Two joints in each thigh lever turn on the same pin: the lever's hinge (30° in, 50° out) and the cuff's pivot (20° each way). Four pins to a suit make 800 a year.

From the middle of the joint, the fork's ears run from 12.1 to 20 on both sides, with 7.98 bores and a small lead-in. Between them a 22 mm wide knuckle holds two flanged polymer bushes, each 9 long, with bores for an 8 mm pin. Only the bushes may turn on the pin; it must stay still in the ears, and must not work out.

The drive pushes along the pin's axis, far below and inboard of it, so the joint sees a tilting moment of up to 34 N m. The wearer's sweat gets in, and nobody will oil it.

The moment sets the strength. The ears' middles are 32 mm apart, so each takes 34 / 0.032 = 1,060 N. About 9.5 mm further in, the bushes take over: 1,060 × 9.5 / 50 mm³ = 201 MPa in an 8 mm pin. Hardened 420 carries that easily. It also gives the dry bushes a hard, smooth face and resists sweat.

One ground diameter, 8.00, runs through both ears and both bushes. In the 7.98 bores it is a press fit, so the pin can't turn there. The tip is 7.8 across, so it finds each bore before the pressing starts.

A head, 12 across and 1.5 thick, ends the pressing at the right depth. Outside the far ear a groove takes a standard 6 mm clip, should the press fit ever loosen.

The pin is turned with its groove, hardened, and ground last.

CAD program (FreeCAD, mm):

```python
"""Hinge pin."""

import FreeCAD as App
import Part
from FreeCAD import Vector

CLIP_PLAY = 0.25
FORK_WIDTH = 40
HINGE_PIN_D = 8
PIN_TIP_D = 7.8


def chamfered(profile):
    """A turned profile (radius, z) or (radius, z, chamfer), with its chamfers drawn."""
    points = []
    for before, here, after in zip(profile[-1:] + profile, profile, profile[1:] + profile[:1]):
        corner = Vector(here[0], 0, here[1])
        if len(here) > 2:
            points += [corner + (Vector(p[0], 0, p[1]) - corner).normalize() * here[2] for p in (before, after)]
        else:
            points.append(corner)
    return points


def turned(profile):
    points = chamfered(profile)
    face = Part.Face(Part.makePolygon(points + points[:1]))
    return face.revolve(Vector(0, 0, 0), Vector(0, 0, 1), 360)


CLIP_6 = (6, 12, 0.7)


def clip_groove(clip, start):
    return turned([(clip[0] / 2, start), (clip[0], start), (clip[0], start + clip[2] + 0.05), (clip[0] / 2, start + clip[2] + 0.05)])


HINGE_GROOVE = FORK_WIDTH / 2 + CLIP_PLAY
HINGE_PIN = [(0, -FORK_WIDTH / 2 - 1.5), (6, -FORK_WIDTH / 2 - 1.5, 0.5), (6, -FORK_WIDTH / 2), (HINGE_PIN_D / 2, -FORK_WIDTH / 2), (HINGE_PIN_D / 2, FORK_WIDTH / 2 - 0.5),
             (PIN_TIP_D / 2, FORK_WIDTH / 2), (PIN_TIP_D / 2, HINGE_GROOVE + 2.4, 0.5), (0, HINGE_GROOVE + 2.4)]

pin = turned(HINGE_PIN).cut(clip_groove(CLIP_6, HINGE_GROOVE))

result = pin
Part.show(result)
```
